Fuses and drive of an outdoor tow tractor lie under an opening in its plastic back, which is curved crosswise to a 1500 mm radius and slopes at 38.6°. This part covers the opening, keeps out rain and lets warm air leave. Measure down the slope from the axis of a vertical 40 mm mast on the centreline: the opening runs from 24 to 266 mm on the centreline, about 10 mm lower at its side edges, and 195 mm to each side. A neck 44 mm wide joins it to the mast's hole. Eight M4 rivet nuts, with flanges 1 mm proud, sit 110 mm out at 8 and 292 mm, and 212 mm out at 78 and 228 mm. A 120 mm fan with holes on a 105 mm square hangs below, centred at 158 mm, and a 136 mm square rain hood, open down the slope, stands above it. A rubber collar, 80 × 62 mm, closes the gap round the mast; its upper half is glued to the back, its lower half to the cover. The cover must come off without moving the mast, and 100 a year are needed.

The cover is 2 mm 5052 aluminium, cut flat by laser, rolled and powder coated. Rolling needs no tool of its own, and the curve stiffens a sheet that measures 440 × 300 mm.

It laps the opening by 25 mm at the sides and by 24 to 33 mm at the bottom. That leaves room for a 7 mm foam strip inside the row of screws, so the screw holes stay outside the seal. The inner radius is 1501 mm: the sheet rests on the nuts' 1 mm flanges, and 1.5 mm foam is pressed to two thirds. The neck interrupts the foam at the top, and rain under the cover's top edge could run round its ends. So the foam must also run up both sides of the notch to the top edge, 14 mm each.

At the top edge a rounded notch, 44 mm wide and 30 mm deep, fits round the mast. The notch is open at the top, so the cover lifts straight off the slope with its fan and moves away from the mast.

Over the fan I cut fifteen slots of 86 × 4 mm at a pitch of 7 mm instead of one round hole. They open about 5100 mm², some 4900 of it over the fan's round mouth, and leave the sheet whole between the fan's screws. Their width keeps fingers out: a hand reaches them through the hood's open side, and the fan's blades turn about 6 mm under the sheet. ISO 13857 asks for 2 mm behind a 4 mm slot, but for 80 mm behind a 9 mm one. Seven slots of 9 mm would open about 5300 mm² and miss that distance by 74 mm. The model below lacks the foam. The corners are rounded to 30 mm.

The part in CadQuery (millimetres):

```python
"""Rear hatch. The origin lies on the outside of the plastic back (the shell), on the centreline, 172 mm up the slope from the mast's axis; y runs down the slope and z outward."""

from math import cos, degrees, sin
import cadquery as cq

CLEAR = {3: 3.4, 4: 4.5, 5: 5.5, 6: 6.6, 8: 9, 10: 11}
RIVET_NUT = (6, 9, 1, 12)  # M4, closed: shank, flange, its height, length
BACK_R = 1500
HATCH_X, HATCH_RUN, HATCH_T, HATCH_ROUND, HATCH_NOTCH = 220, (172, 472), 2, 30, 30
HATCH_SCREWS = [(side * x, s) for x, s in ((110, 180), (212, 250), (212, 400), (110, 464)) for side in (1, -1)]
FAN_RUN = 330
FAN_SCREWS = [(x * 52.5, y * 52.5) for x in (-1, 1) for y in (-1, 1)]
VENT_SLOT, VENT_XS = (86, 4), [7 * k for k in range(-7, 8)]  # no wider than 4: the fan turns 6 below, and fingers must not reach it
MAST_HOLE = 44


def back_place(round_by, run):
    """The place that touches the shell's back this far round from its middle and down its slope."""
    turn = cq.Location((0, 0, 0), (0, 1, 0), degrees(round_by / BACK_R))
    return cq.Location((0, 0, -BACK_R)) * turn * cq.Location((0, run, BACK_R))


HATCH_IN, HATCH_OUT = RIVET_NUT[2], RIVET_NUT[2] + HATCH_T  # over the shell


def back_layer(inner, outer, round_by, runs):
    """A rolled layer between two heights over the shell's back; the origin lies on the back, in its middle."""
    turn = round_by / BACK_R
    r_in, r_out = BACK_R + inner, BACK_R + outer
    return (
        cq.Workplane("XZ", origin=(0, runs[0], 0))
        .moveTo(-r_in * sin(turn), r_in * cos(turn) - BACK_R)
        .threePointArc((0, inner), (r_in * sin(turn), r_in * cos(turn) - BACK_R))
        .lineTo(r_out * sin(turn), r_out * cos(turn) - BACK_R)
        .threePointArc((0, outer), (-r_out * sin(turn), r_out * cos(turn) - BACK_R))
        .close()
        .extrude(runs[0] - runs[1])
    )


hatch = (
    back_layer(HATCH_IN, HATCH_OUT, HATCH_X, HATCH_RUN)
    .edges("%LINE and (not |Y)")
    .fillet(HATCH_ROUND)
)

notch = (
    cq.Workplane("XY")
    .center(0, HATCH_RUN[0])
    .slot2D(2 * HATCH_NOTCH, MAST_HOLE, 90)
    .extrude(2 * HATCH_OUT)
)
hatch = hatch.cut(notch)

vent = cq.Workplane("XY").slot2D(*VENT_SLOT, 90).extrude(2 * HATCH_OUT).val()
for x in VENT_XS:
    hatch = hatch.cut(cq.Workplane(obj=vent.moved(back_place(x, FAN_RUN))))

screw_hole = cq.Workplane("XY").circle(CLEAR[4] / 2).extrude(2 * HATCH_OUT).val()
for x, run in HATCH_SCREWS + [(x, FAN_RUN + y) for x, y in FAN_SCREWS]:
    hatch = hatch.cut(cq.Workplane(obj=screw_hole.moved(back_place(x, run))))

result = hatch
```
